- Rigid core of a barrel-shaped free roller on a wheel's rim. A soft tread is moulded onto it.
- Datum: the roller's middle; both halves are alike.
- Two 6001 bearings, 28 mm outside and 8 mm wide, with their outer faces 10.5 mm from the middle.
- Fixed supports reach into both ends, each with one end of the small barrel that it carries. They stay within a radius of 15.1 mm at 10.5 mm from the middle, widening to 17.6 mm at 22 mm, and need about 0.7 mm of running gap. Nearer than 12 mm to the middle there is only a boss of 14 mm diameter, which faces the bearing's inner ring.
- Tread: 50 mm diameter at the middle, 55 mm long; its outline is an arc of 107.5 mm radius.
- Load: 883 N, at worst on the tread's very end. One bearing then takes 1,860 N.
- The drive pulls the tread along the axis with up to 160 N.
- 12,000 needed each year; wet floors.

The bearings sit close to the middle while the load can stand on the end, so the core is two overhung cups. Their walls fall to 1.5 mm at the rim, between the support inside and the tread outside. In 6061-T6 the estimated give is 0.05 mm at full load. Glass-filled nylon is roughly a tenth as stiff and would use up most of the 0.7 mm running gap.

The core is turned from 40 mm tube in one chucking, so both bearing seats share an axis. They are 27.98 mm for a press fit and end at a shoulder that touches only the outer rings.

Each cup opens from 15.8 to 18.3 mm radius, with a 1.5 mm radius at its root where the bending is greatest. Outside, the core narrows from 39.6 to 35 mm diameter. This waist leaves more rubber under the crown and keeps the tread from sliding along the axis. The core is anodised against floor water.

CAD program (build123d, mm):

```python
"""Large barrel core."""

from build123d import *

LEAD = 0.5  # lead-in chamfers
BEARINGS = {"6001": (12, 28, 8), "6003": (17, 35, 10), "698": (8, 19, 6), "6801": (12, 21, 5), "6803": (17, 26, 5), "6903": (17, 30, 7)}
ALLOY_PRESS = 0.02
BIG_BARREL_BEARING = BEARINGS["6001"]
BARREL_CORE_HALF = 22
BARREL_CORE_R = 19.8
BARREL_MOUTH_R = 18.3
BARREL_HUB_HALF, BARREL_CUP_R, BARREL_CUP_ROOT = 10.5, 15.8, 1.5
BARREL_WAIST_R, BARREL_WAIST_HALF, BARREL_FLARE_HALF = 17.5, 7, 16  # the waist keys the tread


def section(*points, mirrored=False):
    """Half a section through (r, z) points, to revolve about z; mirrored adds the same points below z = 0."""
    points = [*points, *((r, -z) for r, z in reversed(points) if mirrored and z)]
    with BuildSketch(Plane.XZ) as sketch:
        with BuildLine():
            Polyline(*points, close=True)
        make_face()
    return sketch.sketch


def blended(outline, *corners):
    """A section with a radius at each (r, z, radius)."""
    with BuildSketch(Plane.XZ) as sketch:
        add(Plane.XZ.to_local_coords(outline))
        for r, z, radius in corners:
            fillet(sketch.vertices().sort_by_distance((r, z, 0))[0], radius)
    return sketch.sketch


BIG_BARREL_SKIN = [(BARREL_CORE_R, BARREL_CORE_HALF), (BARREL_CORE_R, BARREL_FLARE_HALF), (BARREL_WAIST_R, BARREL_WAIST_HALF)]


def shoulder_r(bearing):
    """A core's shoulder touches only the outer ring."""
    return bearing[1] / 2 - 1.2


def bearing_seat(bearing, press, face, way, lead=LEAD):
    """A seat in a core, from its shoulder to its mouth at z = face, which opens toward way."""
    r, stop = (bearing[1] - press) / 2, face - way * bearing[2]
    return [(r, stop), (r, face - way * lead), (r + lead, face)]


def big_barrel_bore():
    """The upper half of a large barrel's inside: shoulder, seat, and the cup that takes the support and the small barrel's end."""
    seat = bearing_seat(BIG_BARREL_BEARING, ALLOY_PRESS, BARREL_HUB_HALF, 1)
    return [(shoulder_r(BIG_BARREL_BEARING), seat[0][1]), *seat, (BARREL_CUP_R, BARREL_HUB_HALF), (BARREL_MOUTH_R, BARREL_CORE_HALF)]


outline = section(*big_barrel_bore(), *BIG_BARREL_SKIN, mirrored=True)
with BuildPart() as core:
    revolve(blended(outline, *[(BARREL_CUP_R, side * BARREL_HUB_HALF, BARREL_CUP_ROOT) for side in (1, -1)]), axis=Axis.Z)

result = core.part
```
